Background: a model-size servo moves a control lever by a light link, and the link's length must be adjustable when the aircraft is trimmed.

Requirements, measured from the link's straight centre line and from the lever's pin hole:

- Lever: 1.25 mm hole; its near face is 2.5 mm to the side of the centre line and its far face 5.9 mm.
- A soft keeper, 1.2 mm thick, is pushed onto the link 0.1 mm beyond the far face.
- Servo end: a clamp with a 1.25 mm cross hole, 53 mm ahead of the lever's hole. The link must slide in it for trimming. There are 19 mm of clear room ahead of the clamp.
- Force: 24 N, push and pull, when the servo stalls; 8 N lasting.
- The link may bend elastically but must not take a set.
- Damp air. Quantity 400 a year.

A single bent wire needs no end fitting: its bent end is the lever's pin. The wire is 1.2 mm thick and fits both 1.25 mm holes.

Buckling and bending set that size. Over 53 mm the wire buckles at 68 N, nearly three times the stall force. The lever's middle lies 4.2 mm beside the centre line, so 24 N also bends the wire with 101 N mm, or 600 MPa. Under push the bow raises this to about 1,000 MPa. Soft wire would take a set, so I use stainless spring wire. A 1.0 mm wire would buckle at 33 N and leave too little in hand.

The bend has a radius of 2.4 mm, so the pin is straight before it enters the lever. The leg reaches 7.5 mm from the centre line, about 0.3 mm past the keeper.

The straight end stands 15 mm ahead of the clamp and serves for trimming.

CAD program (OpenSCAD, mm):

```openscad
// Pushrod. The origin is the tip of the straight end, on the centre line; the clamp's hole is at x = 15 and the lever's pin hole at x = 68.

$fn = 96;

servo_v = 53;
// pushrod
wire_d = 1.2;
wire_r = 2.4;
wire_ahead = 15;
wire_leg = 7.5;

// Along x for the length, then round a corner toward -y.
// Each station is [x, y, angle turned].
function bent_path(length, radius, leg) = [
    [0, 0, 0],
    for (i = [0 : $fn / 4])
        let (a = i * 360 / $fn)
        [length - radius + radius * sin(a), radius * cos(a) - radius, a],
    [length, -leg, 90]
];

// A round wire of diameter d along the stations of a path.
module wire(d, path) {
    n = $fn;
    last = len(path) - 1;

    points = [
        for (s = path, k = [0 : n - 1])
            let (t = k * 360 / n, u = d / 2 * cos(t))
            [s[0] + u * sin(s[2]), s[1] + u * cos(s[2]), d / 2 * sin(t)]
    ];

    sides = [
        for (i = [0 : last - 1], k = [0 : n - 1])
            let (
                a = i * n + k,
                b = i * n + (k + 1) % n,
                c = b + n,
                e = a + n
            )
            each [[a, e, c], [a, c, b]]
    ];

    start_cap = [for (k = [0 : n - 1]) k];
    end_cap = [for (k = [n - 1 : -1 : 0]) last * n + k];

    polyhedron(points, concat([start_cap], sides, [end_cap]), convexity = 4);
}

wire(wire_d, bent_path(servo_v + wire_ahead, wire_r, wire_leg));
```
